Folding propeller blades swing on bolts between two hub plates. The bolt has to be tight while the blade stays free, so a distance piece is needed round it.
- The bolt is M8, and clamps both plates onto the piece with up to 15 kN.
- The blade's root is 14 mm thick, of carbon-filled nylon, with a 16 mm reamed hole.
- A 1 mm PTFE washer lies on each side of the root.
- The blade needs 0.3 to 0.6 mm of play between the washers, and no more than 0.3 mm across the hole.
- At full speed the blade pulls outward with 7.5 kN.
- It must resist rain, and weigh little on the spinning hub.
- Eight per craft, 1,200 a year.

The length does the work: 14 mm of root and two washers make 16 mm, and a sleeve of 16.45 mm leaves the blade 0.45 mm of play however hard the bolt is tightened.

Outside it is 15.8 mm, 0.2 mm less than the blade's hole. The pull spreads over 15.8 x 14 mm, or 34 MPa on the nylon; the bare 8 mm bolt would nearly double that. The bore is 8.1 mm, a close fit on the bolt.

The bolt's 15 kN presses on 144 mm² of ring, 104 MPa, which 7075-T6 carries easily. In aluminium a sleeve weighs under 7 g, about a third of a steel one. It is turned, drilled and parted off in one set-up, then anodised against wear and rain.

The model, in FreeCAD:

```python
"""Blade sleeve."""

import FreeCAD as App
import Part
from FreeCAD import Vector

HUB_TOP = 104
SLEEVE_D = 16
DRAG_WASHER = (36, 1)
BLADE_ROOT = 14
BLADE_PLAY = 0.45
CAP_Z = HUB_TOP + 2 * DRAG_WASHER[1] + BLADE_ROOT + BLADE_PLAY


def ring(outer, inner, height):
    piece = Part.makeCylinder(outer / 2, height)
    return piece.cut(Part.makeCylinder(inner / 2, height))


RINGS = {  # plain turned rings: outside, bore, length
    "blade_sleeve": (SLEEVE_D - 0.2, 8.1, CAP_Z - HUB_TOP)}

result = ring(*RINGS["blade_sleeve"])
Part.show(result)
```
